A steel rod lifts the moving electrode of a vacuum capacitor, and this part keeps it straight. It works in air inside the bellows and must be replaceable without opening the vacuum. Heights are from its seat in the copper terminal.

- Terminal: 50 mm well, 36.5 mm opening 6 mm deep, four M3 threads on a 42 mm circle.
- Room below: 48 mm diameter, down to -45.7 mm.
- Rod: 23.98 mm, greased, stroke 16.5 mm, one million sweeps. Air and bellows pull it down with up to 390 N; an M6 thread in its bore takes a draw bolt. The electrode's tip, 42 mm below the part, may move 0.04 mm sideways.
- Drive nut: 32 mm flange, which must stop at -10.5 mm. A motor stall presses it down with 1700 N.
- Key pin: 3 mm, upright, 14.5 mm off the axis, its foot at -14.5 mm.
- Bearing cap: 49 mm foot at +2 mm, with a centring recess 36 mm across and 1.5 mm deep.
- Centring: adjustable by 0.25 mm each way.
- The bellows must breathe.
- Yearly need: 300.

Sideways error at the electrode depends on play and guided length. With 0.02 mm of play over 34 mm, the tip moves 0.01 + 42 × 0.02 / 34 = 0.035 mm, inside the 0.04 mm allowed. The bore therefore runs from -10.5 to -44.5 mm, which stops 1.2 mm short of the room's end.

Phosphor bronze runs well on a greased steel rod. The part is turned, then honed to its own rod. It goes in from above after the body is sealed, so it never sees the furnace and can be changed. Whenever the nut is off, a draw bolt in the rod must hold the electrode up against the air.

A 2 mm flange lies under the cap, and a 1.3 mm collar above it centres the cap. The 35.96 mm body has 0.27 mm all round in the opening, and the screw holes are 3.5 mm, so guide and cap shift together.

A 33 mm pocket takes the nut. Its floor is the lower stop, and a stall puts 1700 / 156 = 11 MPa into the thin wall above it. A 4 mm deep hole in that floor seats the key pin. A 3 mm cross hole lets air pass between bellows and pocket.

The model, in build123d:

```python
"""Guide."""

from build123d import *

SLIP = 0.04
EDGE = 0.5
M3 = 3
ROD_D = 24
GUIDE_D, GUIDE_L, BARREL_L, GUIDE_FLANGE, COLLAR_H, SHIFT = 29, 44.5, 17, 2, 1.3, 0.25
NUT_ROOM, NUT_SUNK, VENT_D, VENT_Z = 33, 10.5, 3, 7  # the drive lies low, far from the motor
KEY_HOLE = 3.05
KEY_AT = 14.5
KEY_SEAT = 4
CAP_D = 36
FOOT_D = 49
FOOT_PCD = 42
FOOT_HOLE = M3 + 2 * SHIFT
ON_BASE = (Align.CENTER, Align.CENTER, Align.MIN)
CUT = Mode.SUBTRACT


def disc(d, z0, z1, mode=Mode.ADD):
    """A round step or bore on the axis of the piece being built."""
    with Locations((0, 0, z0)):
        Cylinder(d / 2, z1 - z0, align=ON_BASE, mode=mode)


def rims(piece, *places):
    """The circular edges at these (diameter, height)."""
    return [e for e in piece.edges().filter_by(GeomType.CIRCLE)
            if any(abs(2 * e.radius - d) < 0.01 and abs(e.arc_center.Z - z) < 0.01 for d, z in places)]


def circle_of(pcd, count, start=0):
    return PolarLocations(pcd / 2, count, start)


def across(z):
    """The plane of a hole that crosses the axis along y, at this height."""
    return Plane.XZ.shift_origin((0, 0, z))


top = GUIDE_FLANGE + COLLAR_H
with BuildPart() as p:
    disc(GUIDE_D, -GUIDE_L, -BARREL_L)
    disc(CAP_D - SLIP, -BARREL_L, top)
    disc(FOOT_D, 0, GUIDE_FLANGE)
    disc(ROD_D, -GUIDE_L, top, CUT)
    disc(NUT_ROOM, -NUT_SUNK, top, CUT)
    chamfer(rims(p, (GUIDE_D, -GUIDE_L), (ROD_D, -GUIDE_L)), EDGE)
    with circle_of(FOOT_PCD, 4, 45):
        disc(FOOT_HOLE, 0, GUIDE_FLANGE, CUT)
    with Locations((0, KEY_AT, -NUT_SUNK)):
        disc(KEY_HOLE, -KEY_SEAT, 0, CUT)
    with BuildSketch(across(-VENT_Z)):  # the bellows breathes through guide and cap
        Circle(VENT_D / 2)
    extrude(amount=CAP_D, mode=CUT)

result = p.part
```
